This part joins a robot's lifting column to its base.

The column is a steel channel, 296 mm wide over its flanges, with 8 mm walls. Its back is at x = 1,025 and its open side, at x = 890, faces the robot's middle (x = 0); it is centred on y = 0.

What the foot must do:
- hold the column upright on a flat base plate against a sideways tipping moment of 300 N m;
- be removable, from above, using the M10 threads in the base at x = 905 and 1,005, y = ±168;
- let two moving 75 mm shafts through at x = 950, y = ±90;
- let an actuator through whose foot spans x = 803 to 990 and y = ±40, and which is already standing when the column comes down over it;
- on one of the two columns, carry an upright 10 mm steel plate at x = 920 to 975, y = -172 to -162.

The yearly need is two.

Because the column is steel sheet, a welded S235 plate is the direct answer: laser-cut, drilled, and painted together with the column.

The plate is 380 mm wide, 42 mm more than the channel on each side. That puts the four 11 mm holes outside the walls, where M10 heads and a key have room. Between the holes of one side there is still space for the upright plate.

The actuator's slot is 94 mm wide and runs out through the inner edge, because the actuator reaches further inward than the foot does. A cross slot of 84 mm passes the shafts with 4.5 mm around them and stops at y = ±132, 8 mm inside the channel's inner faces, so the wall stands on solid metal.

Tipping puts 300 / 0.336 / 2 = 0.45 kN on a screw, 20 mm from the wall. That is 9 N m, which 15 mm plate takes at a few MPa; the thickness serves stiffness and a flat seat after welding.

The model, in CadQuery:

```python
"""Column foot."""

import cadquery as cq

FRAME_END = 1028
SADDLE_Y = 190
COLUMN_X = 950
COLUMN_FRONT = 890
FOOT_T = 15
SHAFT_Y = 90
COLUMN_BOLTS = [(x, y) for x in (905, 1005) for y in (-168, 168)]
M10_CLEAR = 11


def rectangle(x0, x1, y0, y1, radius, t):
    return (
        cq.Workplane("XY")
        .center((x0 + x1) / 2, (y0 + y1) / 2)
        .rect(x1 - x0, y1 - y0)
        .extrude(t)
        .edges("|Z")
        .fillet(radius)
    )


def column_opening(t):
    """The way down for two guide shafts and the lift actuator with its motor, at x = COLUMN_X."""
    actuator = rectangle(COLUMN_X - 155, COLUMN_X + 46, -47, 47, 44, t)
    shafts = rectangle(COLUMN_X - 42, COLUMN_X + 42, -SHAFT_Y - 42, SHAFT_Y + 42, 41, t)
    return actuator.union(shafts)


def make_column_foot():
    return (
        rectangle(COLUMN_FRONT - 12, FRAME_END + 2, -SADDLE_Y, SADDLE_Y, 8, FOOT_T)
        .cut(column_opening(FOOT_T))
        .faces(">Z")
        .workplane(origin=(0, 0, FOOT_T))
        .pushPoints(COLUMN_BOLTS)
        .hole(M10_CLEAR)
    )


result = make_column_foot()
```
